This piece closes the tail of a 13 kg robot mower and is also its carrying grip. Pulled up by hand, it must raise the shell's tail edge by at least 4 mm, which trips the lift sensors, and then carry the whole mower; allow for twice the weight when it is snatched up.

Datum: on the ground under the middle of the rear axle, y toward the tail, z up. The tub's rear wall is at y = 84. Four round bosses, 8.5 mm thick, stand out from it at x = ±88, z = 88 and x = ±30, z = 77. Ribs beside them end at y = 97 as sliding faces. The bosses end at y = 100.3, each with a screw and a 14 mm washer. The shell's edge hangs at z = 110, from y = 122 to 126. Stay within x = ±165, y = 140 and above z = 45. Sun, rain and knocks; 10,000 a year.

The bumper has to slide, lift and carry, so the four bosses run in slots. Each slot is 9 by 17.5 mm; less the 8.5 mm boss, that leaves 9 mm of rise. The top edge starts about 4.3 mm under the shell, so the shell rises about 4.7 mm.

Injection-moulded ASA stands the sun without paint. The body is a 296 by 56 mm box with 3 mm walls, open toward the tub. Four towers reach in to y = 97 and end in 3 mm floors that hold the slots. The floors leave 0.3 mm of play under the washers, which sit in recesses open to the tail. At twice the weight, 255 N, each floor bears 64 N on 8.5 x 3 mm, or 2.5 MPa.

Body, towers and recesses all draw along y, so the tool needs no slide. The rear face slants in below z = 64, where fingers reach for the lower edge. The rear corners have a 38 mm radius.

The part in CadQuery (millimetres):

```python
"""Rear bumper."""

import math
import cadquery as cq

DRAFT = 1
ROOT_R = 1.3
WALL = 3
BUMPER_Y = 97
BUMPER_SCREWS = [(88, 88), (30, 77)]
BUMPER_RISE = 9


def rise(run, degrees):
    return run * math.tan(math.radians(degrees))


def both(half):
    """Places of the right side, followed by those of the left."""
    return [*half, *[(-x, z) for x, z in reversed(half)]]


def oblong(w, h, r):
    return cq.Sketch().rect(w, h).vertices().fillet(r)


def pad(w, h, r, x, z, start, end, draft=DRAFT):
    """An oblong block from one y to another; it narrows on the way by the draft."""
    by = rise(abs(end - start), draft)
    far = oblong(w - 2 * by, h - 2 * by, r - by).moved(cq.Location((0, 0, start - end)))
    return cq.Workplane("XZ", origin=(x, start, z)).placeSketch(oblong(w, h, r), far).loft(ruled=True)


def inside_corners(piece, room, sine=0.5):
    """The edges of a piece, bordering on a room, at which two faces meet in a sharp hollow corner."""
    solid, space = piece.solids().val(), room.solids().val()

    def hollow(edge):
        middle = edge.positionAt(0.5)
        faces = edge.ancestors(solid, "Face").Faces()
        if len(faces) != 2 or cq.Vertex.makeVertex(*middle.toTuple()).distance(space) > 0.01:
            return False
        a, b = [face.normalAt(middle) for face in faces]
        return a.cross(b).Length > sine and solid.isInside(middle + (a - b) * 0.1)

    return piece.edges().filter(hollow)


def bumper_body(wall):
    """The bumper's full shape, with its outside moved inward by the wall."""
    body = pad(296 - 2 * wall, 56 - 2 * wall, 9 - wall, 0, 79, 87, 135, 2)
    plan = (
        cq.Workplane("XY", origin=(0, 60 + wall, 40))
        .box(2 * (152 - wall), 65 - 2 * wall, 80, centered=(True, False, False))
        .edges("|Z and >Y")
        .fillet(38 - wall)
    )
    side = (
        cq.Workplane("YZ", origin=(-200, 0, 0))
        .polyline([(60, 40), (104, 40), (121, 64), (128, 118), (60, 118)])
        .close()
    )
    if wall:
        side = side.offset2D(-wall, "intersection")
    side = side.extrude(400).edges(cq.selectors.NearestToPointSelector((0, 121, 64))).fillet(14 - wall)
    nose = pad(150 - 2 * wall, 36 - 2 * wall, 14 - wall, 0, 83, 112, 129 - wall, 8)
    return body.intersect(plan).intersect(side).union(nose)


def slot(x, z, w, end):
    return pad(w, w + BUMPER_RISE, w / 2 - 0.1, x, z - BUMPER_RISE / 2, 130, end)


room = bumper_body(WALL)
bumper = bumper_body(0).cut(room)
bumper = inside_corners(bumper, room).fillet(ROOT_R)

middle_body = bumper_body(WALL / 2)
for x, z in both(BUMPER_SCREWS):
    bumper = bumper.union(slot(x, z, 20, BUMPER_Y).intersect(middle_body))
bumper = inside_corners(bumper, room).fillet(ROOT_R)

for x, z in both(BUMPER_SCREWS):
    bumper = bumper.cut(slot(x, z, 16, BUMPER_Y + WALL))
    bumper = bumper.cut(
        cq.Workplane("XZ", origin=(x, BUMPER_Y, z - BUMPER_RISE / 2))
        .placeSketch(oblong(9, 8.5 + BUMPER_RISE, 4.2))
        .extrude(-WALL)
    )

result = bumper
```
